An injector block has five gas bores of 9.5 mm and thin slots below them, all open at the block's ends. This part closes one end, holds the ends of five metering tubes and feeds ozone into two of them. The gases form powder if they mix.

Datum: the block's end face, mid-plane and underside.

- Block: 48 mm wide, 46 mm high, with a nose 13 mm wide and 7 mm deep below it that carries the slots.
- Bores: vapour at 0, 36.5 mm high; nitrogen at ±9.5, 26 high; ozone at ±9.5, 11 high.
- Tubes: 6.3 mm outside, reaching 6.5 mm past the face. They are pushed in blind from the far end.
- Two 3 mm dowels at ±14.5, 39 high.
- The cover on top brings ozone, 10 slm in all, in a 4 mm channel 12 mm from the face.
- The injector is lowered through an opening that ends 19 mm from the face, 50 mm wide with 8 mm corner radii.

Temperature: 60 to 80 °C. Yearly need: 120.

Solid metal has to part the gases here, because there is no room for a seal between the slots. The cap is milled from 316L, ground on its joint faces and brazed to the block. It repeats the block's nose, so it closes the slots right down to their lips.

Five sockets of 6.35 mm, 7.5 mm deep, let the 6.3 mm tubes slide, with 1 mm left at the end. A 90° funnel opens each to the bore's 9.5 mm and guides a tube that arrives unseen.

Ozone comes down two 4 mm risers and through 3.5 mm cross holes into the open ends of the lower tubes. On the way the risers pass behind the nitrogen sockets. Set 12 mm from the face, they leave 2.5 mm of metal there.

The cap is 18 mm thick, which puts 4 mm behind the risers and leaves 1 mm to the end of the opening. It is 36 mm wide; at the block's full 48 mm it would hit the opening's rounded corners.

The model, in FreeCAD:

```python
"""Return cap. Funnels lead the metering tubes into its sockets; the ozone enters its pair by their open ends."""

from math import radians, tan

import FreeCAD as App
import Part
from FreeCAD import Vector

BLOCK_H = 46
NOSE_W, NOSE_H = 13, 7  # as the block's nose, which carries the slots
BORE_D = 9.5
PAIR_Y, VAPOUR_H, SEPARATOR_H, OZONE_H = 9.5, 36.5, 26, 11
SEPARATOR_OUT, OZONE_OUT = 2, 4  # where the slots leave the underside
BORES = [(0, VAPOUR_H, 0), *[(s * PAIR_Y, h, s * out) for h, out in ((SEPARATOR_H, SEPARATOR_OUT), (OZONE_H, OZONE_OUT)) for s in (-1, 1)]]
BORE_AT = [bore[:2] for bore in BORES]
CAP_W = 36
RETURN_T = 18
GAS_D = 4
CROSS_D = 3.5
DRILL_POINT = tan(radians(20)) / 2  # drills of 140 degrees
RETURN_ROW, RETURN_SOCKET = 12, 7.5
RETURN_RISERS = BORE_AT[3:]
DOWEL_D = 3
CAP_DOWELS = [(-14.5, 39), (14.5, 39)]
LINE_D = 6.35
X = Vector(1, 0, 0)
Z = Vector(0, 0, 1)


def nosed_section(width):
    outline = [
        (-width / 2, 0),
        (-NOSE_W / 2, 0),
        (-NOSE_W / 2, -NOSE_H),
        (NOSE_W / 2, -NOSE_H),
        (NOSE_W / 2, 0),
        (width / 2, 0),
        (width / 2, BLOCK_H),
        (-width / 2, BLOCK_H),
    ]
    points = [Vector(0, y, z) for y, z in outline]
    return Part.Face(Part.makePolygon(points + points[:1]))


def end_cap(thick, row, risers):
    """Its face x = 0 is dowelled and brazed to the block, and closes the slots down to their lips; risers come down from the cover."""
    cap = nosed_section(CAP_W).extrude(X * thick)
    holes = [Part.makeCylinder(DOWEL_D / 2, thick, Vector(0, y, z), X) for y, z in CAP_DOWELS]
    for y, h in risers:
        bottom = Vector(row, y, h - GAS_D / 2)
        holes.append(Part.makeCylinder(GAS_D / 2, BLOCK_H, bottom, Z))
        holes.append(Part.makeCone(GAS_D / 2, 0, DRILL_POINT * GAS_D, bottom, -Z))
    return cap.cut(holes)


cap = end_cap(RETURN_T, RETURN_ROW, RETURN_RISERS)
holes = []
for y, h in BORE_AT:
    holes.append(Part.makeCylinder(LINE_D / 2, RETURN_SOCKET, Vector(0, y, h), X))
    holes.append(Part.makeCone(BORE_D / 2, 0, BORE_D / 2, Vector(0, y, h), X))  # funnel of 90 degrees
for y, h in RETURN_RISERS:
    holes.append(Part.makeCylinder(CROSS_D / 2, RETURN_ROW, Vector(0, y, h), X))
cap = cap.cut(holes)

result = cap
Part.show(result)
```
